This part closes the top and both sides of a benchtop lab pump and carries its handle. Measure x from the centre plane, y from the rear wall's outer face, z from the bench.
- The chassis is 132.6 mm wide over its side flanges. Its floor is at z = 10, its top edge at 208.6, with 10.6 mm corners at the rear.
- Side outline: a bevel from (y 0, z 25) to (15, 10); front wall at y = 183 up to z = 125.5, then a panel leaning back 26.5°.
- M4 nuts behind the flanges, as (y, z). Side +x: (6.5, 42), (6.5, 177), (33, 19.5), (155, 19.5). Side −x: (6.5, 42), (6.5, 177), (176.5, 42), (151.7, 173.6).
- Handle: two M4 screws from inside at x = 0, y = 28 and 117. A jerk pulls with 160 N.
- Wiped daily with 70% ethanol.
- 3,000 a year.

A plain inverted U does the whole job, so it is one laser-cut blank with two bends and no forming tool of its own. I use 304 stainless, 1.2 mm thick, because it stands ethanol without paint.

The shoulders follow from the chassis: its 10.6 mm corner, a 0.2 mm seam and the sheet give an outside radius of 12 mm. That is far larger than a normal press-brake bend, so it is formed over a radius tool. The sides lie on the flanges, which makes the cover 135 mm wide.

The side edges follow the bevel at the rear. At the front they run 2 mm past the wall and the leaning panel, so the panel sits slightly sunk and its edges are covered.

All ten holes are 4.5 mm for M4 screws. The 0.25 mm round each screw takes up the error of two bends against eight fixed nuts.

The model, in CadQuery:

```python
"""Cover."""

from math import cos, radians, sin, tan
import cadquery as cq

WIDTH, DEPTH, FOOT_H, TOP = 135, 185, 10, 210
T = 1.2
SHOULDER_R = 12
BEVEL = 15
KNEE = 125.5
LEAN = 26.5
OVERHANG = 2
SCREW_IN = 6.5
REAR_SCREWS, FLOOR_SCREWS, FLOOR_SCREW_Z, SLOPE_SCREW = (42, 177), (33, 155), 19.5, 57
HANDLE_Y = 72.5
HANDLE_L = 98
HANDLE_FOOT = 9
M4_HOLE = 4.5
FRONT_Y = DEPTH - OVERHANG
HANDLE_PITCH = HANDLE_L - HANDLE_FOOT
SLOPE = cq.Plane((0, FRONT_Y, KNEE), (-1, 0, 0), (0, cos(radians(LEAN)), sin(radians(LEAN))))
SIDES = (-1, 1)

slope_screw = SLOPE.toWorldCoords((0, SLOPE_SCREW, -SCREW_IN))
COVER_SCREWS = [*[(1, SCREW_IN, z) for z in REAR_SCREWS], *[(1, y, FLOOR_SCREW_Z) for y in FLOOR_SCREWS],
                *[(-1, SCREW_IN, z) for z in REAR_SCREWS], (-1, FRONT_Y - SCREW_IN, REAR_SCREWS[0]), (-1, slope_screw.y, slope_screw.z)]

knee = KNEE + OVERHANG * tan(radians(LEAN / 2))
side_profile = (
    cq.Workplane("YZ")
    .polyline([(0, FOOT_H + BEVEL), (BEVEL, FOOT_H), (DEPTH, FOOT_H), (DEPTH, knee), (DEPTH - (TOP - knee) * tan(radians(LEAN)), TOP), (0, TOP)])
    .close()
    .extrude(WIDTH, both=True)
)
outside = (
    cq.Workplane("XY")
    .box(WIDTH, DEPTH, TOP, centered=(True, False, False))
    .edges("|Y and >Z")
    .fillet(SHOULDER_R)
    .intersect(side_profile)
)
skin = outside.faces().filter(lambda f: abs(f.normalAt().y) < 0.01 and f.Center().z > FOOT_H + 1)

walls = [face.thicken(-T) for face in skin.vals()]
cover = cq.Workplane(obj=walls[0])
for wall in walls[1:]:
    cover = cover.union(wall)

for side in SIDES:
    cover = cover.cut(
        cq.Workplane("YZ", origin=(side * WIDTH / 2, 0, 0))
        .pushPoints([(y, z) for s, y, z in COVER_SCREWS if s == side])
        .circle(M4_HOLE / 2)
        .extrude(2 * T, both=True)
    )
cover = cover.cut(
    cq.Workplane("XY", origin=(0, 0, TOP))
    .pushPoints([(0, HANDLE_Y + i * HANDLE_PITCH / 2) for i in SIDES])
    .circle(M4_HOLE / 2)
    .extrude(2 * T, both=True)
)

result = cover
```
